The robot's hips and legs are one hollow column in two halves. Yours is the rear one: it joins the torso to the base plate.

Heights are from the floor, depths back from the toy's middle. The torso's floor is at 61.4 mm, with slots of 3.4 × 0.6 at 12.5 either side, 19.7 back; above them its inner face is at 63.7. The base plate is 0.38 thick, top at 6.28, slotted 3.4 wide at 8 either side, also 19.7 back.

The front half's sides are 44.0 apart outside, 0.25 thick, and reach 8 back. Each has a notch 3.4 wide in its lower edge, 5 back, up to height 33.2.

A rod crosses 16.8 back at height 19.5, radius 0.8. Below 28 the feet move outside 19 from the middle. Winding pulls on this half with 5.2 N. Dry rooms, 50,000 a year.

Wide hips above moving feet give a T: 44.6 mm across the hips and 26.6 mm below them, well inside the feet's 38 mm. It is one blank of 0.25 mm tinplate, bent round the hips with 7 mm corners. The rear wall leaves the crossing rod almost 2 mm.

The sides come forward to 3 mm behind the middle and so lap the front half by 5 mm, with 0.05 mm between the faces. On each side a 3 mm tab hangs from the skirt's edge, passes under the front half's notch and folds up inside. This closes the seam.

At the top, an 18 mm wide lip turns in. Beside it two tabs rise through the slots and fold inward. Two more fold under the base plate. The 5.2 N pull on two tabs is 5.2 / (2 × 3 × 0.25) = 3.5 MPa of tension. It would sooner open the folds: each bears on its slot's edge, 0.3 mm from the tab's middle, and so is bent with 2.6 × 0.3 / (3 × 0.25² / 6) = 25 MPa. Together that is about 28 MPa, and soft sheet steel yields from about 140 MPa, so the tabs hold. The skirt's edge is at 30 mm behind and rises toward the front.

CAD program (FreeCAD, mm):

```python
"""Column rear. Built facing forward, and turned round on the toy."""

import math

import FreeCAD as App
import Part
from FreeCAD import Vector

TIN = 0.25
TIN_BEND = 0.2
LAP = 0.3  # a front half lies this far inside its rear half
TAB_W = 3
SLOT_W = 0.6
SLIP = 0.05  # play of a piece that is slipped on and doesn't turn
TORSO_D = 42.6
WAIST_Z = 60.8
CHEST_ROUND = 10  # depth over which the walls turn into the chest
CHEST_BOTTOM = 5
REAR_INSET = LAP + TIN + SLIP
HIP_W, HIP_D, HIP_R, LEG_W = 44.6, 39.6, 7, 26.6
HIP_SEAM = 3
CLINCH_Y, CLINCH_Z, CLINCH_FOLD = 5, 33.2, 2.2  # a tab, folded up through a notch in the skirt's edge, closes each side seam
SKIRT_FRONT_Z, SKIRT_REAR_Z = 37.4, 30
HIP_LIP, HIP_LIP_W = 2.4, 18
HIP_TAB_X, HIP_FOLD = 12.5, 2.5
HIP_WALL_Y = TIN / 2 - HIP_D / 2
LEG_TAB_X, LEG_FOLD = 8, 2.5
BASE_Z = 5.9
BASE_T = 0.38
BASE_TOP = BASE_Z + BASE_T
X, Y, Z = Vector(1, 0, 0), Vector(0, 1, 0), Vector(0, 0, 1)


def strip(path, normal, t, radius):
    """Section of a strip with square bends about its middle line; radius is the inside radius."""
    r = radius + t / 2
    sides, ends = [], []
    for offset in (-t / 2, t / 2):
        side = []
        heading = (path[1] - path[0]).normalize()
        first = start = path[0] + normal.cross(heading) * offset
        for corner, following in zip(path[1:], path[2:]):
            turned = (following - corner).normalize()
            centre = corner + (turned - heading) * r
            a = corner - heading * r + normal.cross(heading) * offset
            b = corner + turned * r + normal.cross(turned) * offset
            middle = centre + (corner - centre).normalize() * (a - centre).Length
            side.append(Part.LineSegment(start, a).toShape())
            side.append(Part.Arc(a, middle, b).toShape())
            start, heading = b, turned
        last = path[-1] + normal.cross(heading) * offset
        side.append(Part.LineSegment(start, last).toShape())
        sides.append(side)
        ends.append((first, last))
    tail = Part.LineSegment(ends[0][1], ends[1][1]).toShape()
    head = Part.LineSegment(ends[1][0], ends[0][0]).toShape()
    return Part.Face(Part.Wire(sides[0] + [tail] + sides[1][::-1] + [head]))


def tab(path, normal, width, t=TIN, radius=TIN / 2):
    """A tab, folded along its path."""
    section = strip(path, normal, t, radius)
    return section.translated(normal * (-width / 2)).extrude(normal * width)


def side_points(x, path):
    """Points in y and z at x."""
    return [Vector(x, y, z) for y, z in path]


def hip_tab_path(floor):
    """A column's top tab rises through the torso's lower round and folds over the slot's edge."""
    turn = math.asin((-HIP_WALL_Y - SLOT_W / 2 - TORSO_D / 2 + CHEST_ROUND) / (CHEST_ROUND - TIN))
    z = floor + 1.5 * TIN + (CHEST_BOTTOM - TIN) * (1 - math.cos(turn))
    return [(HIP_WALL_Y, floor), (HIP_WALL_Y, z), (HIP_WALL_Y + HIP_FOLD, z)]


LEG_TAB_PATH = [(HIP_WALL_Y, BASE_TOP), (HIP_WALL_Y, BASE_Z - TIN / 2), (HIP_WALL_Y + LEG_FOLD, BASE_Z - TIN / 2)]
HIP_CORNER_Y = HIP_R - HIP_D / 2
SKIRT_SLOPE = (SKIRT_FRONT_Z - SKIRT_REAR_Z) / (HIP_D - 2 * HIP_R)
CLINCH_PATH = [(0, TIN), (0, -TIN / 2), (-LAP - TIN, -TIN / 2), (-LAP - TIN, CLINCH_FOLD)]
COLUMN_REAR = (0, -HIP_SEAM, SKIRT_REAR_Z, SKIRT_SLOPE, WAIST_Z + REAR_INSET)


def column_half(inset, reach, skirt_z, slope, floor):
    """A T of tinplate, facing forward, whose arms wrap round the hips as far as reach."""
    x, y = HIP_W / 2 - inset - TIN / 2, HIP_WALL_Y
    edge_z = skirt_z + slope * (reach - HIP_CORNER_Y)
    lip_z = floor - TIN - TIN_BEND
    wall = [Vector(px, py, BASE_TOP) for px, py in [(-x, reach), (-x, y), (x, y), (x, reach)]]
    half = strip(wall, Z, TIN, HIP_R - TIN).extrude(Z * (floor - BASE_TOP))
    below = [(-HIP_D, 0), (reach, 0), (reach, edge_z), (HIP_CORNER_Y, skirt_z), (-HIP_D, skirt_z), (-HIP_D, 0)]
    for side_x in (LEG_W / 2, -LEG_W / 2 - HIP_W):
        half = half.cut(Part.Face(Part.makePolygon(side_points(side_x, below))).extrude(X * HIP_W))
    # The top edge turns in between the tabs
    gap = HIP_LIP_W + 2 * SLOT_W
    half = half.cut(Part.makeBox(gap, 1, 1, Vector(-gap / 2, y - 0.5, lip_z - TIN)))
    lip = [(y, lip_z - TIN), (y, floor - TIN / 2), (HIP_LIP - HIP_D / 2, floor - TIN / 2)]
    tabs = [tab(side_points(0, lip), X, HIP_LIP_W, radius=TIN_BEND)]
    for side in (-1, 1):
        tabs.append(tab(side_points(side * HIP_TAB_X, hip_tab_path(floor)), X, TAB_W))
        tabs.append(tab(side_points(side * LEG_TAB_X, LEG_TAB_PATH), X, TAB_W))
    return half.multiFuse(tabs).removeSplitter()


rear = column_half(*COLUMN_REAR)
notch_w = TAB_W + 2 * SLOT_W
rear = rear.cut(Part.makeBox(2 * HIP_W, notch_w, 2, Vector(-HIP_W, -CLINCH_Y - notch_w / 2, CLINCH_Z + TIN - 2)))
clinches = []
for side in (-1, 1):
    path = [Vector(side * ((HIP_W - TIN) / 2 + x), -CLINCH_Y, CLINCH_Z + z) for x, z in CLINCH_PATH]
    clinches.append(tab(path, Y, TAB_W))

result = rear.multiFuse(clinches).removeSplitter()
Part.show(result)
```
